Hidden inside each corner tip of a pyramid puzzle, this part lets the tip spin on the piece below and passes a spring's 6 N down to it; heights are from the puzzle's middle along the tip's axis. Below, it runs in an 8.7 mm bore from 28 to 33.9 mm, where a flat face begins, and a 3 mm ball in that face, 7.3 mm off the axis and sprung with 1.2 N, must click and pull the tip home every 120° against greased friction. A 2.9 mm screw passes through to a 5.6 mm head seated at 37 mm, with a 5 mm spring, 7.5 mm long, beneath it; above sits a removable hollow pyramid that must be driven round and held against a 30 N pull or sideways push, its inside faces 19.6 mm from the middle with normals 70.5° from the axis, 0.25 mm ledges just below 35.1 mm, and a 5.9 mm peg reaching down to 41 mm. We need 1.2 million a year.

One ABS moulding does three jobs: bearing, spring cup and key. The mould parts at 35.1 mm, where the triangular flange is widest.

The flange is 2 mm thick and bevelled both ways. Its upper bevel matches the pyramid's inside faces, so the pyramid turns it, and its lower bevel gives the ledges something to hook under.

An 8.4 mm bush runs in the bore with 0.3 mm of play. A 10.4 mm thrust ring, 0.2 mm high, carries the spring's load near the axis and keeps the flange off the face below. Friction there is about 6 N × 0.12 × 4.8 mm = 3.5 N mm, and 1.6 N mm more at the end of the spring. Three 40° seats give 1.2 N × tan 40° × 7.3 mm = 7 N mm, which should pull the tip home with little to spare.

The bore is 6 mm at its 1.5 mm floor and opens upward. It clears the screw head, and its top end, at 44 mm, takes the peg.

The model, in CadQuery:

```python
"""Tip base."""

from math import acos, cos, degrees, radians, sin, sqrt, tan
import cadquery as cq

EDGE = 100
INRADIUS = EDGE / sqrt(24)
AXIS_ANGLE = degrees(acos(-1 / 3))
FACE = INRADIUS + 0.7  # from the puzzle's middle to the hollow pyramid's outside faces
TIP_CUT = INRADIUS * 5 / 3
GAP = 0.2  # across a cut
CENTRE_TOP, TIP_FLOOR = TIP_CUT - GAP / 2, TIP_CUT + GAP / 2
WALL = 1.5
DRAFT = 0.5
RUNNING = 0.3  # play of bush and screw, on the diameter
BUSH_D, BUSH_BORE, BUSH_BOTTOM, BUSH_TOP, THRUST_D = 8.4, 6, 28, 44, 10.4
FLANGE_T = 2
FLANGE_CORNER = 15
FLANGE_Z = TIP_FLOOR + FLANGE_T / 2  # where the flange is widest
SCREW_D = 2.9
SPRING_SEAT = BUSH_BOTTOM + WALL
BALL_D = 3
TIP_ORBIT = 7.3
SINK = 0.5
TIP_SEAT_SLOPE = 40
SEAT_DEPTH = 0.6


def post(d, start, end, draft=DRAFT):
    """A drafted post along z, d across at its start; a negative draft makes it thicker toward its end."""
    length = abs(end - start)
    return cq.Solid.makeCone(
        d / 2,
        d / 2 - length * tan(radians(draft)),
        length,
        pnt=cq.Vector(0, 0, start),
        dir=cq.Vector(0, 0, end - start),
    )


def seat(angle):
    """The cone into which a ball clicks, over z = 0."""
    slope = radians(angle)
    mouth = (BALL_D / 2 / cos(slope) - BALL_D / 2 + SINK) / tan(slope)
    return post(2 * mouth, 0, SEAT_DEPTH, draft=90 - angle)


def flange():
    """Its upper bevel lies in the tip cap and is turned by it; the cap's ledges hook under its lower bevel."""
    inradius = (FACE - WALL - FLANGE_Z / 3) / sin(radians(AXIS_ANGLE))
    middle = cq.Workplane("XY", origin=(0, 0, FLANGE_Z))
    plate = middle.polygon(3, 4 * inradius).extrude(FLANGE_T / 2, both=True, taper=AXIS_ANGLE - 90)
    corners = (
        middle.transformed(rotate=(0, 0, 180))
        .polygon(3, 4 * FLANGE_CORNER)
        .extrude(FLANGE_T, both=True)
    )
    return plate.intersect(corners)


seats = (
    cq.Workplane("XY", origin=(0, 0, TIP_FLOOR))
    .polarArray(TIP_ORBIT, 0, 360, 3)
    .eachpoint(lambda loc: seat(TIP_SEAT_SLOPE).moved(loc))
)

base = (
    flange()
    .union(cq.Workplane(obj=post(BUSH_D, TIP_FLOOR, BUSH_BOTTOM)))
    .union(cq.Workplane(obj=post(BUSH_D, TIP_FLOOR, BUSH_TOP)))
    .union(cq.Workplane("XY", origin=(0, 0, CENTRE_TOP)).circle(THRUST_D / 2).extrude(GAP))
    .cut(cq.Workplane(obj=post(BUSH_BORE, SPRING_SEAT, BUSH_TOP, draft=-DRAFT)))
    .cut(cq.Workplane("XY", origin=(0, 0, BUSH_BOTTOM)).circle((SCREW_D + RUNNING) / 2).extrude(WALL))
    .cut(seats)
)

result = base
```
